Control units ride on the outsides of a robot's two columns, whose outer faces are painted and may not be drilled. This part ties a unit's plate to the column. The column is 125 mm deep and 35 mm thick, with 1.5 mm corners on its inner face. That face has two upright T-slots for M4 nuts, 25 mm on either side of the middle. The unit's plate lies flat on the outer face and reaches 80 mm to each side of the middle, with M4 threads at ±73 mm, 15 mm above and below the strap's own middle. The heavier unit weighs 2.1 kg with its plate, centred about 39 mm outside the column. Its height must be adjustable. There are two such units per robot, so 300 pieces a year.

Only the inner face offers a hold, and only the outer one has room for the unit, so the strap goes round the column like a hat. It is laser-cut from 2 mm steel, bent four times and powder-coated.

Its crown lies on the inner face, with two holes for M4 screws into slot nuts; loosened, it slides up and down. At 1.5 N m each screw clamps with about 1.9 kN, and at a friction of 0.15 the pair holds 560 N against a weight of 21 N.

The sides pass the column with 0.5 mm of play. The two ears end level with the outer face, so the plate lies on column and ears at once. Each ear is 15 mm wide and has two holes for M4. The strap is 60 mm high, which leaves 15 mm above and below those holes.

CAD program (CadQuery, mm):

```python
"""Strap."""

import cadquery as cq

CLEARANCE = {2.5: 2.9, 3: 3.4, 4: 4.5, 5: 5.5, 6: 6.6, 8: 9}
THICK_SHEET = 2
BEND_R = 1.5
COLUMN_T = 35
COLUMN_D = 125
SLOT_Y = 25
STRAP_H = 60
STRAP_PLAY = 0.5
STRAP_EAR = 80
STRAP_SCREW_Y = 73


def corners(x, y):
    """Picks the upright edges at x and at y on either side."""
    return lambda e: abs(e.Center().x - x) < 0.001 and abs(abs(e.Center().y) - y) < 0.001


inner, side = -COLUMN_T - THICK_SHEET, COLUMN_D / 2 + STRAP_PLAY + THICK_SHEET
half = [(-THICK_SHEET, STRAP_EAR), (-THICK_SHEET, side), (inner, side)]
half_inside = [(0, STRAP_EAR), (0, side - THICK_SHEET), (-COLUMN_T, side - THICK_SHEET)]

strap = (
    cq.Workplane("XY")
    .polyline(
        [
            *half,
            *[(x, -y) for x, y in half[::-1]],
            *[(x, -y) for x, y in half_inside],
            *half_inside[::-1],
        ]
    )
    .close()
    .extrude(STRAP_H / 2, both=True)
)

# bends
for x, y, radius in [
    (0, side - THICK_SHEET, BEND_R + THICK_SHEET),
    (inner, side, BEND_R + THICK_SHEET),
    (-THICK_SHEET, side, BEND_R),
    (-COLUMN_T, side - THICK_SHEET, BEND_R),
]:
    strap = strap.edges("|Z").filter(corners(x, y)).fillet(radius)

# screw holes in the ears, then those for the nuts
strap = (
    strap.copyWorkplane(cq.Workplane("YZ"))
    .rarray(2 * STRAP_SCREW_Y, 30, 2, 2)
    .hole(CLEARANCE[4], THICK_SHEET)
    .copyWorkplane(cq.Workplane("YZ", origin=(-COLUMN_T, 0, 0)))
    .rarray(2 * SLOT_Y, 1, 2, 1)
    .hole(CLEARANCE[4], THICK_SHEET)
)

result = strap
```
